Shaft and gear at the shoulder of a spring-driven arm support. The link to the wearer's back holds it still while the spring box rolls round it.

Datum: inner end of the first bearing; z along the shaft; mm.
- Two ball bearings, bore 12, inner ring 15.8 outside, at z 0 to 6 and 29.8 to 35.8; the load turns relative to their inner rings.
- Mating gear: 36 teeth, module 1, 20°, at 33 centres, z 6.3 to 12.3; ratio 30:36.
- Stop arm, pressed on a 13 hexagon at z 18.3 to 29.3.
- Output arm on a 10 hexagon from z 35.8 to 44.8, held by an M4 screw.
- Both hexagons have a corner in line with one tooth, at 0°.
- Fitters must find +126° in right-hand boxes and −126° in left-hand ones.
- 5.6 N·m through the teeth; 40 N·m from stop arm to output arm.

Greased, sealed box. 1,000 a year.

Everything sits on one axis, so shaft and gear are one turned piece of 42CrMo4, with 30 hobbed teeth.

At a 15 mm pitch radius 5.6 N·m is 373 N. On 6 mm of face that bends the teeth to about 175 MPa. They are induction-hardened against wear.

Both journals are ground to 12.005 mm, so that the inner rings are pressed on and can't creep. One ring stands on a 15.2 mm shoulder, the other on the end of the 13 mm hexagon; both stay inside the rings' 15.8 mm.

The diameters step down toward the output end, so the stop arm and the upper bearing slide on from there. The 40 N·m blow runs only between the two hexagons and twists the smaller to about 220 MPa. A 9 mm bore therefore lightens the other end, and ends inside the stop arm's hexagon.

Dimples on the gear's face mark the mesh: one at +126°, two at −126°.

CAD program (FreeCAD, mm):

```python
"""Shoulder gear. The brief's datum, the inner end of the first bearing, lies at z = 1.7 here."""

import math

import FreeCAD as App
import Part
from FreeCAD import Vector

JOURNAL_FIT = 0.005  # k5: an inner ring, on which the load goes round, is pressed on; the outer ring slides into an H7 seat
FLOAT = 0.2  # end play
LEAD = 0.4  # lead-in of seats, bores and shaft ends
HEX_PLAY = 0.06  # off a hexagon that drives a broached hub
PITCH = {2.5: 0.45, 3: 0.5, 4: 0.7, 5: 0.8, 10: 1}  # ISO coarse threads, and M10 x 1
CROWN_Z = 44.5
MODULE, SHOULDER_TEETH, SPRING_TEETH, BACKLASH = 1, 30, 36, 0.06
RATIO = SHOULDER_TEETH / SPRING_TEETH
GEAR_Z, GEAR_W = 8, 6
HUB_BEARING = (12, 15.8, 24)
BEARING_W = 6
HUB_JOURNAL = HUB_BEARING[0] + JOURNAL_FIT
BEARING_Z = (1.5, 31.5)  # in the housing, in the bridge
DECK_Z, SEAT_Z = BEARING_Z[0] + BEARING_W, BEARING_Z[1] + BEARING_W
SHAFT_D = 15.2
SHAFT_BORE = (9, 25)
MARK_D, MARK_DEPTH, MARK_R = 1.2, 0.3, (12.5, 10.5, 14.4)  # timing dimples: the first two radii are on this gear, the third is on the mating gear's crank
VANE_HEX = 13
VANE_Z = (20, 31)
HUB_HEX = 10
ARM_Z = CROWN_Z
ARM_T = 6
ARM_FLOOR = 2.5


def sin(angle):
    return math.sin(math.radians(angle))


def cos(angle):
    return math.cos(math.radians(angle))


def tan(angle):
    return math.tan(math.radians(angle))


def polar(radius, angle, z=0):
    return Vector(radius * cos(angle), radius * sin(angle), z)


def drill(d, depth, spot):
    """A round cutter that runs down from spot."""
    return Part.makeCylinder(d / 2, depth, spot - Vector(0, 0, depth))


def turned(profile):
    """Revolves a profile of (diameter, z) about z."""
    points = [Vector(d / 2, 0, z) for d, z in profile]
    section = Part.Face(Part.makePolygon(points + points[:1]))
    return section.revolve(Vector(0, 0, 0), Vector(0, 0, 1), 360)


def shaft_end(d, z, toward, lead=LEAD):
    """The chamfered end of a turned profile; toward is -1 at its start and 1 at its end."""
    return [(d, z - toward * lead), (d - 2 * lead, z), (0, z)][::toward]


def flats(af, z0, z1):
    """Six flats on a round shaft."""
    corner = (af - HEX_PLAY) / 2 / cos(30)
    hexagon = Part.Face(Part.makePolygon([polar(corner, 60 * (k % 6), z0) for k in range(7)]))
    around = Part.makeCylinder(af, z1 - z0, Vector(0, 0, z0))
    return around.cut(hexagon.extrude(Vector(0, 0, z1 - z0)))


def gear(teeth):
    """A 20 degree involute gear with a tooth on +x."""
    pitch = MODULE * teeth / 2
    base, root, tip = pitch * cos(20), pitch - 1.25 * MODULE, pitch + MODULE

    def half(radius):
        pressure = math.acos(min(base / radius, 1))
        return math.degrees((math.pi * MODULE / 2 - BACKLASH) / (2 * pitch) + tan(20) - math.radians(20) - math.tan(pressure) + pressure)

    edges = []
    for k in range(teeth):
        mid, after = 360 * k / teeth, 360 * (k + 1) / teeth
        edges += [
            Part.LineSegment(*[polar(r, mid - half(r)) for r in (root, base)]).toShape(),
            Part.Arc(*[polar(r, mid - half(r)) for r in (base, pitch, tip)]).toShape(),
            Part.Arc(polar(tip, mid - half(tip)), polar(tip, mid), polar(tip, mid + half(tip))).toShape(),
            Part.Arc(*[polar(r, mid + half(r)) for r in (tip, pitch, base)]).toShape(),
            Part.LineSegment(*[polar(r, mid + half(r)) for r in (base, root)]).toShape(),
            Part.Arc(polar(root, mid + half(root)), polar(root, (mid + after) / 2), polar(root, after - half(root))).toShape(),
        ]
    return Part.Face(Part.Wire(edges))


NECK_L = ARM_Z - SEAT_Z  # the neck seats on the bearing's inner ring
HUB_HEX_L = NECK_L + ARM_T - ARM_FLOOR - 1
JOURNAL_Z = (BEARING_Z[0] + FLOAT, DECK_Z + FLOAT)  # end and shoulder of both shafts in the housing
SHAFT_TOP = SEAT_Z + HUB_HEX_L - 0.5
SHOULDER_GEAR = [
    *shaft_end(HUB_JOURNAL, JOURNAL_Z[0], -1), (HUB_JOURNAL, JOURNAL_Z[1]), (SHAFT_D, JOURNAL_Z[1]), (SHAFT_D + 2, GEAR_Z),
    (SHAFT_D + 2, GEAR_Z + GEAR_W), (SHAFT_D, GEAR_Z + GEAR_W + 1), (SHAFT_D, BEARING_Z[1]),
    (HUB_JOURNAL, BEARING_Z[1]), (HUB_JOURNAL, SEAT_Z - FLOAT - LEAD), (11.2, SEAT_Z - FLOAT), *shaft_end(11.2, SHAFT_TOP, 1),
]
TIMING = 180 / RATIO - 90  # with the springs slack, the dimple on the mating gear's crank meets one dimple in a right box and two in a left
SHOULDER_GEAR_HOLES = [
    # centre screw, M4; a blind thread is drilled three pitches deeper
    drill(4, 8, Vector(0, 0, SHAFT_TOP)),
    drill(4 - PITCH[4], 8 + 3 * PITCH[4], Vector(0, 0, SHAFT_TOP)),
    # lightening bore
    Part.makeCylinder(SHAFT_BORE[0] / 2, SHAFT_BORE[1], Vector(0, 0, JOURNAL_Z[0])),
    # timing dimples
    drill(MARK_D, MARK_DEPTH, polar(MARK_R[0], TIMING, GEAR_Z + GEAR_W)),
    *[drill(MARK_D, MARK_DEPTH, polar(r, -TIMING, GEAR_Z + GEAR_W)) for r in MARK_R[:2]],
]

teeth = gear(SHOULDER_TEETH).extrude(Vector(0, 0, GEAR_W))
teeth.translate(Vector(0, 0, GEAR_Z))

wheel = turned(SHOULDER_GEAR).fuse(teeth).removeSplitter()
wheel = wheel.cut(flats(VANE_HEX, VANE_Z[0], BEARING_Z[1]))
wheel = wheel.cut(flats(HUB_HEX, SEAT_Z - FLOAT, SHAFT_TOP))
for hole in SHOULDER_GEAR_HOLES:
    wheel = wheel.cut(hole)

result = wheel.removeSplitter()
Part.show(result)
```
